A microphone outside the patient has to hear the pressure at the tip of a 3 mm ear probe, from 0.5 to 8 kHz. Provide the passage inside the probe. The probe's steel tube has a 2.7 mm bore and is 85 mm long; a 1.8 mm glass rod lies in it, 0.35 mm below the tube's axis, so 0.8 mm is free above the rod. Lighting fibres fill the rest, and everything is potted in epoxy and polished flush at the tip.

At the rear end the passage must open toward a port that begins within 1 mm of it. The probe is immersed in disinfectant between patients. Each response will be calibrated, but it has to stay constant afterwards. We build 10 probes a year.

The passage must keep its bore while epoxy sets round it and the end is polished, so it gets a wall of its own: thin-walled 22 gauge hypodermic tube in stainless steel 304, cut to 85 mm and passivated against the disinfectant. The wall alone doesn't keep epoxy out of the open ends: a waxed 0.45 mm nylon line runs through the bore and on out at the port until the epoxy has set, so that the way between them stays open too, and is pulled out at the tip before polishing. The polishing grit is then flushed out from the port.

Its outside diameter of 0.7 mm leaves 0.1 mm in the 0.8 mm space above the rod, enough to slide it in and let epoxy round it. The wall is 0.1 mm, so the bore is 0.5 mm. A smaller tube would fit more easily but would damp the sound more.

A tube 85 mm long, open at the tip and closed by the microphone, first resonates near 343 / (4 x 0.085) = 1,000 Hz, inside the band. The response is therefore not flat. A straight steel tube of fixed length keeps it constant, which is what the calibration needs, but only while the bore is clean and dry. Both ends are cut square.

The bore doesn't drain by itself after immersion: capillarity can hold 2 x 0.072 / (1,000 x 9.81 x 0.00025) = 0.059 m, or 59 mm, of water in it. At each cleaning it must therefore be flushed from the port with disinfectant and then with clean water, and blown dry with clean air. The response is checked against its calibration before the next patient.

The part in CadQuery (millimetres):

```python
"""Sound tube. Origin on its own axis, 10 mm behind its rear end; +Z points to the tip."""

import cadquery as cq

PROBE_L = 95
TUBE_AT = 10
CAPILLARY_D = 0.7
CAPILLARY_WALL = 0.1

result = (
    cq.Workplane("XY", origin=(0, 0, TUBE_AT))
    .circle(CAPILLARY_D / 2)
    .circle(CAPILLARY_D / 2 - CAPILLARY_WALL)
    .extrude(PROBE_L - TUBE_AT)
)
```
